- Carries one wheel of a small indoor robot and passes on the motor's torque.
- Datum: the face on the robot's side where the bearing housing is bolted; z runs outwards along the axis, in mm.
- Two ball bearings, 10 x 26 x 8, at z −1.8 to 6.2 and 37 to 45.
- Wheel hub: 10 mm bore, 19 deep, starting at z 45 against the outer bearing's inner ring; M4 set screw at z 57.
- M5 wheel screw on the axis, its tip at z 52, which pulls the hub inwards.
- Belt pulley: 10 mm bore, z −26 to −6, M4 set screw at z −22.2.
- Coupling hub: z −35 to −26, D-bore of 10 mm with its flat 4.2 mm from the axis.
- Load 108 N at z 64; torque up to 4 N m.
- Four per robot, 160 a year. Only the front two have a wheel, its screw and a coupling to a motor; the rear two are turned by belts from the front ones and end in a bare hub.

The wheel hangs 23 mm outside the outer bearing's middle, so 108 N bends the shaft with 2.5 N m, at most 29 MPa in the 9.6 mm grooves. At 4 N m they also see 23 MPa of shear. C45 takes both easily.

It is turned from 13 mm bright bar, which stays as the collar between the bearings. The collar is 30.8 mm long and holds the inner rings apart. The two seats are ground to 10 k5 for a press fit; the rest is 9.97 mm, so hub, pulley and coupling slide on. A 1 mm groove at each end of the collar gives the grinding wheel room to run out.

A milled flat at each end lies 4.2 mm from the axis, for the D-bore and the set screws. The outer end stops at z 63, 1 mm short of the hub's bottom, so the M5 screw clamps the hub on the bearing ring and not on the shaft.

CAD program (build123d, mm):

```python
"""Axle. A collar between two bearing seats, a flat at each end and a thread for the wheel screw."""

from build123d import *

LEAD_IN = 0.5
TAP_DRILL = {3: 2.5, 4: 3.3, 5: 4.2}
BEARING_WIDTH = 8
HOUSING_LENGTH = 48
HOUSING_LIP = 3
SPIGOT_LENGTH = 1.8
BEARING_AT = (-SPIGOT_LENGTH, HOUSING_LENGTH - HOUSING_LIP - BEARING_WIDTH)
AXLE_ENDS, AXLE_D, SEAT_D, COLLAR_D, AXLE_FLAT = (-35, 63), 9.97, 10.004, 13, 4.2  # the seats are 10 k5
COLLAR = (BEARING_AT[0] + BEARING_WIDTH, BEARING_AT[1])
SEATS = [(z - 0.5, z + BEARING_WIDTH) if k == 0 else (z, z + BEARING_WIDTH) for k, z in enumerate(BEARING_AT)]
AXLE_FLATS = [(AXLE_ENDS[0], -18), (51, AXLE_ENDS[1])]
AXLE_TAP, AXLE_DRILL, RELIEF_D, RELIEF_WIDTH = 14, 19, 9.6, 1
RELIEFS = [(COLLAR[0] - RELIEF_WIDTH, COLLAR[0]), (COLLAR[1], COLLAR[1] + RELIEF_WIDTH)]


def outline(points):
    """A polygon; a third number rounds its corner."""
    with BuildSketch() as shape:
        with BuildLine():
            Polyline(*[p[:2] for p in points], close=True)
        make_face()
        for x, y, radius in (p for p in points if len(p) == 3):
            fillet(shape.vertices().sort_by_distance((x, y, 0))[0], radius)
    face = shape.face()
    return face if face.normal_at().Z > 0 else -face


def block(x, y, z, mode=Mode.ADD):
    """A box between three pairs of limits."""
    with Locations((sum(x) / 2, sum(y) / 2, sum(z) / 2)):
        Box(abs(x[1] - x[0]), abs(y[1] - y[0]), abs(z[1] - z[0]), mode=mode)


def rod(d, z, at=((0, 0),), mode=Mode.ADD):
    """Upright cylinders between two heights."""
    with Locations(*[(x, y, sum(z) / 2) for x, y in at]):
        Cylinder(d / 2, abs(z[1] - z[0]), mode=mode)


def turned(profile, mode=Mode.ADD):
    """Revolves (radius, z) corners about z."""
    revolve(Plane.XZ * outline(profile), Axis.Z, mode=mode)


with BuildPart() as axle:
    (inner, outer), r = AXLE_ENDS, AXLE_D / 2
    turned([(0, inner), (r - LEAD_IN, inner), (r, inner + LEAD_IN), (r, outer - LEAD_IN), (r - LEAD_IN, outer), (0, outer)])
    for span in SEATS:
        rod(SEAT_D, span)
    rod(COLLAR_D, COLLAR)
    for low, high in RELIEFS:
        turned([(RELIEF_D / 2, low), (COLLAR_D / 2, low), (COLLAR_D / 2, high), (RELIEF_D / 2, high)], Mode.SUBTRACT)
    for span in AXLE_FLATS:
        block((AXLE_FLAT, r + 1), (-r, r), span, Mode.SUBTRACT)
    rod(5, (outer - AXLE_TAP, outer), mode=Mode.SUBTRACT)
    rod(TAP_DRILL[5], (outer - AXLE_DRILL, outer), mode=Mode.SUBTRACT)

result = axle.part
```
